Lock a forearm strap with one finger: that is this part's job, in the buckle of a powered hand. The strap must slip freely when the part is up and hold when it is down, and a pull on the strap must not open it.

Datum: the pivot axis; x toward the loaded strap, y away from the arm, in mm.

- Buckle body: side walls 31.7 apart and 1.95 thick, with 2.05 pivot holes. Its floor is at y -3.5. From x -24.5 to -16.6 the walls drop to ledges at y 0.1, where the part should rest; elsewhere they rise to y 2.1.
- Pivot pins: two coiled spring pins, 2 x 8, driven in through the walls until flush, and held by a press fit in the part.
- Strap: woven, 30 wide, 1.5 thick, lying on the floor and pulled toward +x. It needs squeezing by a third or more.

Sweat, knocks, and daily use with one hand. The yearly need is 150, one per product.

The teeth must bite webbing every day without rounding off, so the lever is milled from 6061-T6 and anodised.

Its cam reaches 2.55 mm below the pivot, which leaves 0.95 mm over the floor and squeezes the strap by 37%. Three teeth, 0.8 mm apart, run across the whole 31.4 mm width. Shut, they stand mostly past the pivot on the loaded side. To open, they must swing back under it, against the strap's pull, so a harder pull presses the lever onto its ledges.

The plate is 1.7 mm thick and reaches 21 mm back from the pivot. It ends in a bar 35.6 mm wide, whose ends lie on the ledges. They are flush with the walls and give a finger no hold, so the bar is lifted between the walls, where a fingernail finds 2.1 mm of room over the strap. A shallow hollow in the top gives the thumb a place to press.

Blind holes of 2 mm, 6.2 mm deep in each side, take two short pivot pins, so no pin crosses the cam.

The model, in FreeCAD:

```python
"""Buckle lever. Its three teeth squeeze the strap by a third, past centre, and a pull on the strap shuts it harder. The ends of its bar lie on the frame's ledges, and a fingernail lifts it between them. The pivot axis is drawn at x 30.5, y 2.1, along z."""

import FreeCAD as App
import Part
from FreeCAD import Vector

RAIL_GAP = 32
BUCKLE_HALF = 17.8
BUCKLE_INSIDE = RAIL_GAP / 2 - 0.15
CAM_AT, CAM_R, CAM_NOSE, CAM_TEETH, TOOTH_DEPTH, LEVER_PIN_D, LEVER_PIN_LENGTH = (30.5, 2.1), 1.8, 2.55, (-0.6, 0.2, 1), 0.3, 2, 8
LEVER_UNDER = 2.2
LEVER_BAR = (9.5, 12.3)
LEVER_GROOVE = (2.5, 0.5)
HOLLOW_X = 24.5
HOLLOW = (5.5, 10, 0.4)


def profile(reach, *corners):
    """A closed outline through corners (x, y), extruded by reach to each side of z 0."""
    points = [Vector(x, y, -reach) for x, y in corners]
    return Part.Face(Part.makePolygon(points + points[:1])).extrude(Vector(0, 0, 2 * reach))


def block(x0, x1, y0, y1, z0, z1):
    return Part.makeBox(abs(x1 - x0), abs(y1 - y0), abs(z1 - z0), Vector(min(x0, x1), min(y0, y1), min(z0, z1)))


def hole(at, along, d, depth):
    """A hole from a point on a face."""
    return Part.makeCylinder(d / 2, depth, Vector(*at), along)


Z = Vector(0, 0, 1)

half, (cx, cy), top = BUCKLE_INSIDE - 0.15, CAM_AT, CAM_AT[1] + CAM_R
nose, back, front, (start, neck) = cy - CAM_NOSE, cx + CAM_TEETH[0] - 0.1, cx + CAM_TEETH[-1] + 0.1, LEVER_BAR

piece = profile(BUCKLE_HALF, (start, LEVER_UNDER), (cx - CAM_R, LEVER_UNDER), (cx - CAM_R, nose + back - cx + CAM_R), (back, nose), (front, nose), (cx + CAM_R, nose + cx + CAM_R - front),
                (cx + CAM_R, top - 1), (cx + CAM_R - 1, top), (start + 0.6, top), (start, top - 0.6))
for side in (-1, 1):
    panel = block(neck, cx + 9, nose, top, side * half, side * (half + 9))
    panel = panel.makeFillet(1.25, [e for e in panel.Edges if e.BoundBox.YLength > 1])
    piece = piece.cut(panel)
    piece = piece.cut(hole((cx, cy, side * half), Z * -side, LEVER_PIN_D, LEVER_PIN_LENGTH + half - BUCKLE_HALF + 0.3))
for x in (cx + (a + b) / 2 for a, b in zip(CAM_TEETH, CAM_TEETH[1:])):
    piece = piece.cut(profile(half, (x - TOOTH_DEPTH, nose), (x + TOOTH_DEPTH, nose), (x, nose + TOOTH_DEPTH)))
piece = piece.cut(block(neck, neck + LEVER_GROOVE[0], top - LEVER_GROOVE[1], top, -BUCKLE_HALF, BUCKLE_HALF))
ellipse = Part.Ellipse(Vector(HOLLOW_X, top, HOLLOW[1]), Vector(HOLLOW_X + HOLLOW[0], top, 0), Vector(HOLLOW_X, top, 0))
piece = piece.cut(Part.Face(Part.Wire(ellipse.toShape())).extrude(Vector(0, -HOLLOW[2], 0)))

result = piece.removeSplitter()
Part.show(result)
```
